This piece carries a robot along a floor track. Its datum is the robot's axis, through which the cables rise. The robot weighs 20 kN on four pads 210 mm square, welded to this piece and centred 266 mm across and 289 mm along. Each pad has two M20 threads and a 25 mm pin hole, 435 mm from the axis; the bolts need room below, and the pins must be able to be knocked out from there. Below are six guide blocks, 86 mm wide, 420 mm to each side, at -308, 248 and 804 mm along, each with four M10 threads on a 60 mm square. The right row guides; the left must not be forced sideways. A 114 mm pinion drops through 253 mm right and 735 mm back, and needs 10 mm of side movement on the way. An 84 mm felt gear, which oils the rack, lifts out 258 mm right and 548 mm back. Rail covers start 406 mm out, their undersides 31 mm above the blocks' tops, or 27 mm at the 4 mm plates that join them, and their walls at 470 mm; 4 mm oil tubes must reach the blocks beneath them. Buffers meet both ends 427 mm out. 300 a year.

One 25 mm S355 plate, 1,310 x 928 mm, joins robot, guides and drive. It stays 6 mm inside the covers' walls.

With 10 kN a side acting 154 mm inside the rails, the moment is 1.54 kN m. Over the 788 mm that the pads span, less the cable hole, that is about 22 MPa. With the arm held out until all 20 kN bears on one row, the moment doubles to 3.08 kN m and the stress to about 43 MPa, still far below the steel's 345 MPa. The robot's tipping moment in an emergency stop comes on top and is still to be checked.

The underside is milled 5 mm deep over the blocks. The right step bears on its row, while the left stays 1 mm clear. The top is then 11 mm under the covers and 7 mm under their joining plates, and the M10 heads sink into bores 11 mm deep. Oil tubes lie in channels 7 mm deep with a hole down to each block.

The pinion passes a 140 mm hole, the cables a 100 mm one and the felt gear a 90 mm one. Under each pad, two 24 mm holes clear the bolts, and an 18 mm one stops the pin but lets it be knocked out. The corners are notched 10 mm for separate steel strikers that meet the buffers. All six block seats are milled in one clamping, after the pads are welded on and the piece is stress-relieved, which keeps them true to each other.

CAD program (CadQuery, mm):

```python
"""Carriage plate. The origin is on the underside, on the robot's axis."""

from math import cos, pi, radians, sin
import cadquery as cq

SIDES = (-1, 1)  # left and right, or near and far
CLEAR = {4: 4.5, 5: 5.5, 6: 6.6, 8: 9, 10: 11, 12: 13.5, 16: 17.5, 20: 22}  # ISO 273 medium
CORE = {4: 3.3, 5: 4.2, 6: 5, 8: 6.8, 10: 8.5, 12: 10.2, 16: 14, 20: 17.5}  # tap drills
BLIND = {4: (8, 10), 5: (9.5, 11), 6: (9.5, 11)}  # blind tapped holes: depth of thread, depth of core
LEAD_IN = 0.5


def row(count, pitch, middle=0):
    return [middle + (k - (count - 1) / 2) * pitch for k in range(count)]


def polar(radius, angle):
    return radius * cos(radians(angle)), radius * sin(radians(angle))


BED_Z = 60
BEAM_H = 80
BEAM_TOP = BED_Z + BEAM_H
WELD_ROOM = 7  # for the weld beads beside the left rail's seat
RAIL_X = 420
BLOCK_W = 86
BLOCK_H = 60
BLOCK_HOLES = [(x, y) for x in row(2, 60) for y in row(2, 60)]
SEAT_T, SEAT_CUT = 20, 5
SEAT_OUT = {-1: 452, 1: 456}  # outer edges of the bars under the left and right rails
SEAT_W = {-1: 75, 1: 140}
SEAT_Z = BEAM_TOP + SEAT_T - SEAT_CUT
PINION_TEETH = 25
FELT_TEETH = 18
TOOTH_PITCH = 40 / 3
PINION_R, FELT_R = (teeth * TOOTH_PITCH / (2 * pi) for teeth in (PINION_TEETH, FELT_TEETH))
DRIVE_X = 253
PITCH_X = DRIVE_X + PINION_R
BUFFER_X = 427
BUFFER_Z = 215
DECK_W, DECK_FRONT, DECK_REAR, DECK_T, DECK_EDGE, REBATE = 928, -415, 895, 25, 3, 5
DECK_Z = SEAT_Z + BLOCK_H - REBATE
REBATE_X = {1: RAIL_X - BLOCK_W / 2, -1: RAIL_X - BLOCK_W / 2 - 1}  # the right blocks lead, the left ones float
BLOCK_Y = row(3, 556, 248)
BLOCK_FACING = (1, 1, -1)  # the way that each block's oil port looks
BLOCK_SCREWS = [(s * RAIL_X + x, b + y) for s in SIDES for b in BLOCK_Y for x, y in BLOCK_HOLES]
BLOCK_BORE_D, BLOCK_BORE_DEPTH = 18, 11
OIL_HOLE_D, OIL_HOLE_Y = 25, 83  # under the covers
OIL_HOLES = [(s * RAIL_X, b + f * OIL_HOLE_Y) for s in SIDES for b, f in zip(BLOCK_Y, BLOCK_FACING)]
CHANNEL_W, CHANNEL_DEPTH, CHANNEL_ENTRY = 32, 7, 22  # the oil tubes and their clips lie sunk where they pass under the covers
CHANNEL_Y = (OIL_HOLES[0][1], OIL_HOLES[2][1])
STRIKER_W = 50
STRIKER_T = 10
STRIKER_GAP = 2
STRIKER_HOLES = [(x, 10) for x in row(2, 28)]
STRIKER_SEATS = (DECK_FRONT + STRIKER_T, DECK_REAR - STRIKER_T)
CABLE_HOLE_D, PINION_HOLE_D = 100, 140
ROBOT_CIRCLE_R = 435
ROBOT_PIN_ANGLE = 45
ROBOT_BOLT_SPREAD = 7.5
KNOCK_OUT_D, BOLT_ROOM_D = 18, 24  # under the pads' pin holes and threads
ROBOT_BOLTS = [polar(ROBOT_CIRCLE_R, ROBOT_PIN_ANGLE + s * ROBOT_BOLT_SPREAD) for s in SIDES]
ROBOT_PIN = polar(ROBOT_CIRCLE_R, ROBOT_PIN_ANGLE)
DECK_BOLTS = [(i * x, j * y) for i in SIDES for j in SIDES for x, y in ROBOT_BOLTS]
DECK_KNOCK_OUTS = [(i * ROBOT_PIN[0], j * ROBOT_PIN[1]) for i in SIDES for j in SIDES]
DRIVE_Y = 735
PLATE_IN = 95
PLATE_SLOTS = [(x, y) for y in row(2, 212) for x in row(3, 62)]
ADJUSTER_W = 25
ADJUSTER_GAP = 5
ADJUSTER_X = DRIVE_X - PLATE_IN - ADJUSTER_GAP - ADJUSTER_W / 2
ADJUSTER_SCREW_Y = row(2, 190)
SHIELD_X = DRIVE_X - 81
SHIELD_HOLES = [(-18, y) for y in row(2, 70)]
FELT_X = PITCH_X - FELT_R
FELT_Y = DRIVE_Y - 14 * TOOTH_PITCH
FELT_HOLE_D = 90
FELT_SHIFT = 10
HOLDER_X = FELT_X - FELT_SHIFT
HOLDER_HOLES = [(x, 41) for x in row(2, 82)]
PUMP_X, PUMP_Y = -90, 795
BRACKET_HOLES = [(x, 55) for x in row(2, 100)]  # in the foot of the oil pump's bracket
MANIFOLD_X = PUMP_X
MANIFOLD_Y = 622
MANIFOLD_HOLES = [(x, 6) for x in row(2, 45)]
TUBE_D = 4
TUBE_Y = 474
CLIP_SPAN = 22
CLIP_SHEET = 1
CLIP_FOOT = 10
CLIP_SCREW = CLIP_SPAN / 2 + CLIP_SHEET + CLIP_FOOT / 2
SADDLE_X = (-360, 55)
TUBE_CLIP_SPAN, TUBE_CLIP_X, TUBE_CLIP_Y = 9, RAIL_X - TUBE_D / 2, (-60, 160, 400, 600)  # in the channels
TUBE_CLIP_SCREW = TUBE_CLIP_SPAN / 2 + CLIP_SHEET + CLIP_FOOT / 2
ARM_X, ARM_Y = 372, 555
ARM_HOLES = [(-30, y) for y in row(2, 50)]
SWITCH_X, NEAR_LIMIT_Y = -287, -321
FAR_LIMIT_Y, HOME_Y = 800, 868  # each limit switch meets only the flag at its own end; the far flag is also the home switch's
SWITCH_Y = (NEAR_LIMIT_Y, FAR_LIMIT_Y, HOME_Y)
SWITCH_HOLES = [(x, 0) for x in row(2, 32)]
FLAG_X = -343
SLOW_ZONE, CREEP_ZONE = 520, 200  # how far before the buffers the first and the second slow-down switch trip
SLOW_FLAG_T = 10
SLOW_FLAG_X = SEAT_W[-1] - SEAT_OUT[-1] + WELD_ROOM + SLOW_FLAG_T  # clear of the seat's beads, and out of the limit and home switches' range
SLOW_X = SWITCH_X + SLOW_FLAG_X - FLAG_X
SLOW_Y = row(2, SLOW_ZONE - CREEP_ZONE, 522)  # between the middle and the rear block; both run onto the same flag, one after the other
DECK_EARTH = (362, 876)  # behind the outrigger
BOX_X = DRIVE_X
BOX_Y = 875
BOX_HOLES = [(x, 0) for x in row(2, 180)]
LEAD_X, LEAD_CLIP_Y = -130, (-240, 70, 380, 700)  # the near switch's lead runs back under the carriage
LEAD_Y, LEAD_CLIP_X, LEAD_CLIP_SPAN = 860, (-70, 110), 28  # and across to the box with the others
LEAD_CLIP_SCREW = LEAD_CLIP_SPAN / 2 + CLIP_SHEET + CLIP_FOOT / 2
SLOW_LEAD_X, SLOW_CLIP_Y = -170, (490, 780)  # the slow-down switches' leads run back side by side
PUMP_LEAD_Z, PUMP_CLIP_X = DECK_Z + 6, (0, 130)  # the pump's lead runs along the rear edge
DECK_TAPPED = {  # through
    12: [(DRIVE_X + x, DRIVE_Y + y) for x, y in PLATE_SLOTS],
    10: [*[(ADJUSTER_X, DRIVE_Y + y) for y in ADJUSTER_SCREW_Y], *[(ARM_X + x, ARM_Y + y) for x, y in ARM_HOLES], *[(PUMP_X + x, PUMP_Y + y) for x, y in BRACKET_HOLES]]}
DECK_TAPPED_TOP = {
    4: [(x, TUBE_Y + CLIP_SCREW) for x in SADDLE_X],
    5: [*[(MANIFOLD_X + x, MANIFOLD_Y + y) for x, y in MANIFOLD_HOLES], *[(BOX_X + x, BOX_Y + y) for x, y in BOX_HOLES]],
    6: [DECK_EARTH, *[(HOLDER_X + x, FELT_Y + y) for x, y in HOLDER_HOLES]]}
DECK_TAPPED_UNDER = {
    4: [*[(LEAD_X - TUBE_CLIP_SCREW, y) for y in LEAD_CLIP_Y], *[(x, LEAD_Y - LEAD_CLIP_SCREW) for x in LEAD_CLIP_X], *[(SLOW_LEAD_X - CLIP_SCREW, y) for y in SLOW_CLIP_Y]],
    5: [(at + x, s + y) for at, places in ((SWITCH_X, SWITCH_Y), (SLOW_X, SLOW_Y)) for s in places for x, y in SWITCH_HOLES],
    6: [(SHIELD_X + x, DRIVE_Y + y) for x, y in SHIELD_HOLES]}
CHANNEL_TAPPED = [(s * (TUBE_CLIP_X + TUBE_CLIP_SCREW), y) for s in SIDES for y in TUBE_CLIP_Y]
CORNER_TAPPED = [(s * BUFFER_X + x, BUFFER_Z + z - DECK_Z) for s in SIDES for x, z in STRIKER_HOLES]
EDGE_TAPPED = [(x, PUMP_LEAD_Z + TUBE_CLIP_SCREW - DECK_Z) for x in PUMP_CLIP_X]


def holes(body, points, d, depth, plane):
    """Holes that start on the plane and run against its normal."""
    return body.cut(cq.Workplane(plane).pushPoints(points).circle(d / 2).extrude(-depth))


def blind_threads(body, points, size, plane):
    thread, core = BLIND[size]
    body = holes(body, points, size, thread, plane)
    return holes(body, points, CORE[size], core, plane)


def lead_ins(body, points, d, plane):
    cone = cq.Solid.makeCone(d / 2, d / 2 + LEAD_IN, LEAD_IN, cq.Vector(0, 0, -LEAD_IN), cq.Vector(0, 0, 1))
    return body.cut(cq.Workplane(plane).pushPoints(points).eachpoint(lambda loc: cone.moved(loc), True))


def level(z):
    return cq.Plane.XY(origin=(0, 0, z))


def end_face(y, way):
    """An upright plane across the track that looks that way; its second axis points up."""
    return cq.Plane(origin=(0, y, 0), xDir=(-way, 0, 0), normal=(0, way, 0))


def deck():
    """With a notch for a striker in each corner."""
    notch = BUFFER_X - STRIKER_W / 2 - STRIKER_GAP
    notches = (
        cq.Workplane("XY")
        .pushPoints([(s * DECK_W / 2, y) for s in SIDES for y in (DECK_FRONT, DECK_REAR)])
        .rect(DECK_W - 2 * notch, 2 * STRIKER_T)
        .extrude(DECK_T)
        .edges("|Z")
        .fillet(STRIKER_GAP)
    )
    return cq.Workplane("XY").center(0, middle).rect(DECK_W, length).extrude(DECK_T).cut(notches)


def channels():
    """A channel over each rail, with an entry from the middle."""
    entries = (
        cq.Workplane(floor)
        .pushPoints([(s * (RAIL_X - CHANNEL_ENTRY * 3 / 4), TUBE_Y) for s in SIDES])
        .slot2D(CHANNEL_ENTRY / 2 + CHANNEL_W, CHANNEL_W)  # ends inside the channel
        .extrude(CHANNEL_DEPTH)
    )
    return (
        cq.Workplane(floor)
        .pushPoints([(s * RAIL_X, sum(CHANNEL_Y) / 2) for s in SIDES])
        .slot2D(CHANNEL_Y[1] - CHANNEL_Y[0] + CHANNEL_W, CHANNEL_W, 90)
        .extrude(CHANNEL_DEPTH)
        .union(entries)
    )


top, floor = level(DECK_T), level(DECK_T - CHANNEL_DEPTH)
under = cq.Plane(origin=(0, 0, 0), xDir=(1, 0, 0), normal=(0, 0, -1))
middle, length = (DECK_FRONT + DECK_REAR) / 2, DECK_REAR - DECK_FRONT

plate = deck().faces(">Z").edges().sort(lambda e: e.Length())[-4:].chamfer(DECK_EDGE)
for s in SIDES:
    plate = plate.cut(
        cq.Workplane("XY")
        .center(s * (REBATE_X[s] + DECK_W / 2) / 2, middle)
        .rect(DECK_W / 2 - REBATE_X[s], length)
        .extrude(REBATE)
    )
plate = plate.cut(channels())
rims = [edge for wire in plate.faces(">Z").val().innerWires() for edge in wire.Edges()]
plate = plate.newObject(rims).chamfer(LEAD_IN)

plate = holes(plate, [(0, 0)], CABLE_HOLE_D, DECK_T, top)
plate = lead_ins(plate, [(0, 0)], CABLE_HOLE_D, top)
plate = holes(plate, [(DRIVE_X, DRIVE_Y)], PINION_HOLE_D, DECK_T, top)
plate = holes(plate, [(HOLDER_X, FELT_Y)], FELT_HOLE_D, DECK_T, top)
plate = holes(plate, BLOCK_SCREWS, CLEAR[10], DECK_T, top)
plate = holes(plate, BLOCK_SCREWS, BLOCK_BORE_D, BLOCK_BORE_DEPTH, top)
plate = lead_ins(plate, BLOCK_SCREWS, BLOCK_BORE_D, top)
plate = holes(plate, OIL_HOLES, OIL_HOLE_D, DECK_T, top)
plate = lead_ins(plate, OIL_HOLES, OIL_HOLE_D, floor)
plate = holes(plate, DECK_KNOCK_OUTS, KNOCK_OUT_D, DECK_T, top)
plate = holes(plate, DECK_BOLTS, BOLT_ROOM_D, DECK_T, top)
for size, points in DECK_TAPPED.items():
    plate = holes(plate, points, size, DECK_T, top)
for size, points in DECK_TAPPED_TOP.items():
    plate = blind_threads(plate, points, size, top)
for size, points in DECK_TAPPED_UNDER.items():
    plate = blind_threads(plate, [(x, -y) for x, y in points], size, under)
plate = blind_threads(plate, CHANNEL_TAPPED, 4, floor)
for s, y in zip(SIDES, STRIKER_SEATS):
    plate = blind_threads(plate, CORNER_TAPPED, 6, end_face(y, s))
plate = blind_threads(plate, [(-x, z) for x, z in EDGE_TAPPED], 4, end_face(DECK_REAR, 1))

result = plate
```
